This plate closes the top of a motor pod and sits between the motor and the arm that carries it. The datum is the motor's axis; "out" is the pod's open side.

- Above: the motor's foot, 72 mm across, is centred by a spigot 1.5 mm deep. Six M6 screws lie on a 60 mm circle, the first 30° from "out"; a 5 mm dowel lies 30 mm out. The shaft reaches 5.5 mm below your top face, and its 38 mm nut 4 mm.
- A lamp collar, 176 mm across, stands on top.
- Below: a flat arm, 46 mm wide, comes in from the back and is clamped under the foot by four of the screws.
- Round it: a three-sided housing of 2 mm aluminium sheet, 156 mm wide outside, with its back 82 mm behind the axis, 12 mm outer corners, and sides ending 43 mm out.

About 12 kg hangs from the housing, and the propeller's moment, 146 N m, pulses through the clamped joint. Cooling air and the motor's leads pass upward. 600 a year.

I cut the plate by laser from 8 mm 6061-T6, which welds to the housing and stays stiff under the clamped foot. Its outline is the housing's, joined to a 180 mm disc that carries the collar.

Sheet of 2 mm welds badly to 8 mm plate, so the underside is milled away to leave 5 mm along the housing's edge. The 3 mm step that remains drops into the housing with 0.3 mm of play and locates it for welding.

Welding pulls the plate out of flat. The motor's recess, 72.1 mm across and 1.5 mm deep, is therefore milled afterwards; two holes, 62 mm to each side of the axis, hold the pod for that cut. The recess and the clamped face below it stay bare, so no paint creeps under the screws.

A 42 mm bore clears the shaft nut by 2 mm all round. Six 25 mm holes at 54 mm radius lie outside the motor's foot; the four beside the arm let air and leads through.

The model, in build123d:

```python
"""Motor plate. Clamped between motor and arm, and bare only where motor, arm and screws bear on it. It passes the pulse of the propeller's moment on to the mass of the pod."""

import math
from build123d import *

BRACKET_T = 2
BRACKET_BEND = 10
BRACKET_W = 156
BRACKET_BACK = -82
BAY_FRONT = 43
PLATE_T, PLATE_R, PLATE_BORE, AIR_HOLE, AIR_R = 8, 90, 42, 25, 54
PLATE_LAND, PLATE_PLAY = 5, 0.3  # the plate is milled this thin where the bracket is welded to it
SEAT_DEPTH = 1.5
SEAT_PLAY = 0.1
MOTOR_DOWEL_HOLE = 5.2
PLATE_FIXTURE = [(0, -62), (0, 62)]  # holes that hold the welded pod while the seat is milled
SPOKES = 6
HUB_FOOT_D = 72
HUB_PCD = 60
HOLE = {3: 3.4, 4: 4.5, 5: 5.5, 6: 6.6, 8: 9, 10: 10.5}  # clearance holes
DOWN = (Align.CENTER, Align.CENTER, Align.MAX)
CUT = Mode.SUBTRACT


def sin(angle):
    return math.sin(math.radians(angle))


def cos(angle):
    return math.cos(math.radians(angle))


def polar(radius, bearing, z=0):
    return Vector(radius * cos(bearing), radius * sin(bearing), z)


MOTOR_SCREWS = [tuple(polar(HUB_PCD / 2, 30 + n * 360 / SPOKES))[:2] for n in range(SPOKES)]
MOTOR_DOWEL_AT = (HUB_PCD / 2, 0)


def footprint(front):
    """The bracket's outline in plan."""
    with BuildSketch() as outline:
        with Locations((BRACKET_BACK, 0)):
            Rectangle(front - BRACKET_BACK, BRACKET_W, align=(Align.MIN, Align.CENTER))
        fillet(outline.vertices().group_by(Axis.X)[0], BRACKET_BEND + BRACKET_T)
    return outline.sketch


def plate_step():
    """The part of the motor plate that reaches down into the bracket, and locates it."""
    with BuildSketch() as step:
        add(footprint(2 * PLATE_R))
        offset(amount=-BRACKET_T - PLATE_PLAY, mode=Mode.REPLACE)
    return step.sketch


def motor_plate_blank():
    with BuildPart() as blank:
        with BuildSketch():
            add(footprint(BAY_FRONT))
            Circle(PLATE_R)
            Circle(PLATE_BORE / 2, mode=CUT)
            with Locations(*MOTOR_SCREWS, *PLATE_FIXTURE):
                Circle(HOLE[6] / 2, mode=CUT)
            with Locations(MOTOR_DOWEL_AT):
                Circle(MOTOR_DOWEL_HOLE / 2, mode=CUT)
            with PolarLocations(AIR_R, SPOKES):
                Circle(AIR_HOLE / 2, mode=CUT)
        extrude(amount=PLATE_T)
    return blank.part


with BuildPart() as plate:
    add(motor_plate_blank())
    with BuildSketch():
        Rectangle(3 * PLATE_R, 3 * PLATE_R)
        add(plate_step(), mode=CUT)
    extrude(amount=PLATE_T - PLATE_LAND, mode=CUT)
    with Locations((0, 0, PLATE_T)):  # pilot of the motor's foot
        Cylinder((HUB_FOOT_D + SEAT_PLAY) / 2, SEAT_DEPTH, align=DOWN, mode=CUT)

result = plate.part
```
